Thin wing skins ripple under load unless something props them between the ribs. This piece does so ahead of the trailing edge, at the inner end of an outer wing panel. Datum: x aft from the wing root's leading edge, y from the centreline, z from the flat underside.

- It runs straight from x 178, y 375 to x 171, y 479.
- Inside faces of the skins, less glue: z 0.5 below; above, 7.8 at the inner end and 7.0 at the outer, both taken 1 mm aft of that line. The upper skin falls aft by 1 in 4.
- Two 3 mm ribs cross it, at y 375 to 378 and 476 to 479. Each is open from below for up to half the height and 2.4 mm wide.
- Load: about 1 N of air load at 4 g, and whatever keeps the skins from buckling.
- Six a year, for wings that stand in full sun.

This prop has to be stiff across its height and weigh next to nothing, since the load is only about a newton. Rigid PET core foam, 2 mm thick, does that, glues well to both skins and stands the heat of a wing in full sun. Laser cutting gives the tapered outline directly from sheet. PVC core foam must not take its place: it gives off hydrogen chloride under the laser.

The piece is 104 mm long. Its height falls from 7.3 to 6.5 mm with the wing's taper, so it follows both skins all the way between the ribs. Its top edge is cut square, though, and the upper skin slopes: only the aft corner meets that skin, and the gap grows to 0.5 mm at the front face. Thickened epoxy on the top edge fills it.

The ribs are open from below, so I cut the stringer away from above where they cross. That leaves feet 3.6 mm high at the inner end and 3.2 mm at the outer, half the height each. The ribs then drop over the feet, and the full-height part between them fixes the stringer lengthwise.

The part in build123d (millimetres):

```python
"""Panel stringer G, lying flat: x runs outward along it from the wing's x 178, y 375; y is the height above the wing's flat underside; z is its thickness."""

import math
from build123d import *

CUT = Mode.SUBTRACT
SIDES = (1, -1)  # right, left
PLY = 3
BOND = 0.1  # glue line
HALF_SPAN = 900
KINK = 375  # where the centre wing ends
ROOT_CHORD = 205
TIP_CHORD = 105
WING_THICK = 0.123  # of the chord; flat-bottomed, much like Clark Y
CHORD_SLOPE = 0.034  # of the chord line against the flat underside
FLAT_FROM = 0.3  # of the chord
WING_SKIN = 0.4
RIB_FIT = WING_SKIN + BOND  # what is glued inside keeps so far from the outside
WING_FLOOR = RIB_FIT  # top of the glue on the flat lower skin
WING_EDGE = 0.65  # half the trailing edge's thickness
CENTRE_RIBS = (50, 160, 268, KINK)  # outboard faces
ROOT_RIB, INNER_RIB, MIDDLE_RIB, OUTER_RIB, TIP_RIB = PANEL_RIBS = (KINK + PLY, 479, 653, 824, HALF_SPAN)
STRINGER_T = 2
STRINGER_FOOT = 4
PANEL_STRINGERS = {"A": ((27, KINK), (43, MIDDLE_RIB)), "B": ((51, KINK), (57, OUTER_RIB)), "C": ((92, KINK), (92, TIP_RIB - PLY)), "D": ((114, KINK), (114, TIP_RIB - PLY)),
                   "E": ((134, KINK), (132, INNER_RIB)), "F": ((155, 393), (153, INNER_RIB)), "G": ((178, KINK), (171, INNER_RIB))}


def patch(x, y, radius=0, mode=Mode.ADD):
    """A rectangle between pairs of limits."""
    with Locations((sum(x) / 2, sum(y) / 2)):
        size = abs(x[1] - x[0]), abs(y[1] - y[0])
        RectangleRounded(*size, radius, mode=mode) if radius else Rectangle(*size, mode=mode)


def about(middle, size):
    return middle - size / 2, middle + size / 2


def between(a, b, t):
    return a + (b - a) * t


def plate(outline, thickness=PLY):
    with BuildPart() as part:
        extrude(outline, thickness, dir=(0, 0, 1))
    return part.part


def foil(s, nose, chord, thick, edge, inset=0, flat=False):
    """A point (x, height) on an aerofoil; s runs from -1 (trailing edge, below) over 0 (nose) to 1 (trailing edge, above)."""

    def outside(s):
        u, x = abs(s), s * s
        half = 5 * thick * chord * (0.2969 * u - 0.126 * x - 0.3516 * x**2 + 0.2843 * x**3 - 0.1036 * x**4) + edge * x  # NACA thickness
        under = (edge + CHORD_SLOPE * chord) * max(1 - u / math.sqrt(FLAT_FROM), 0) ** 2.5 if flat else -half
        return Vector(nose + chord * x, under + 2 * half * (s > 0))

    way = (outside(s + 1e-4) - outside(s - 1e-4)).normalized()
    point = outside(s) + Vector(way.Y, -way.X) * inset
    return point.X, point.Y


def centre(y, s, inset=0):
    x, z = foil(s, 0, ROOT_CHORD, WING_THICK, WING_EDGE, inset, flat=True)
    return Vector(x, y, z)


def panel(y, s, inset=0):
    chord = between(ROOT_CHORD, TIP_CHORD, (y - KINK) / (HALF_SPAN - KINK))
    x, z = foil(s, (ROOT_CHORD - chord) / 2, chord, WING_THICK, WING_EDGE, inset, flat=True)
    return Vector(x, y, z)


def s_at(surface, station, x):
    nose, end = surface(station, 0).X, surface(station, 1).X
    return math.sqrt((x - nose) / (end - nose))


def stringer_x(ends, y):
    (x0, y0), (x1, y1) = ends
    return between(x0, x1, (y - y0) / (y1 - y0))


def room_at(surface, x, y):
    """Floor and ceiling inside the wing, over a stringer's thickness."""
    heights = []
    for side in (-1, 1):
        for face in about(x, STRINGER_T):
            s = side * s_at(surface, y, face)
            heights.append(surface(y, side * s_at(surface, y, face + surface(y, s).X - surface(y, s, WING_FLOOR).X), WING_FLOOR).Z)
    return max(heights[:2]), min(heights[2:])


def crossing(surface, ends, y):
    """The height at which a stringer and the rib at y halve into each other."""
    floor, ceiling = room_at(surface, stringer_x(ends, y), y)
    return floor + min(STRINGER_FOOT, (ceiling - floor) / 2)


CENTRE_RIB_SPANS = sorted(tuple(sorted((side * y, side * (y - PLY)))) for y in CENTRE_RIBS for side in SIDES)
PANEL_RIB_SPANS = [(y - PLY, y) for y in PANEL_RIBS]
surface = panel
ends = PANEL_STRINGERS["G"]
arch = None

start, end = ends[0][1] + BOND, ends[1][1] - BOND
run = lambda y: (y - ends[0][1]) * math.dist(*ends) / (ends[1][1] - ends[0][1])
ribs = [(a, b) for a, b in (CENTRE_RIB_SPANS if surface is centre else PANEL_RIB_SPANS) if b > start and a < end]
stations = [start, *(b for _, b in ribs if surface is panel and start + PLY < b < end), end]
rooms = [(run(y), *room_at(surface, stringer_x(ends, y), y)) for y in stations]
with BuildSketch() as outline:
    Polygon(*((at, floor) for at, floor, _ in rooms), *((at, ceiling) for at, _, ceiling in rooms[::-1]), align=None)
    for a, b in ribs:
        patch((run(a - 2 * BOND), run(b + 2 * BOND)), (crossing(surface, ends, b), 30), mode=CUT)
    if arch:
        patch([run(y) for y in arch[0]], (-5, arch[1]), mode=CUT)

result = plate(outline.sketch, STRINGER_T)
```
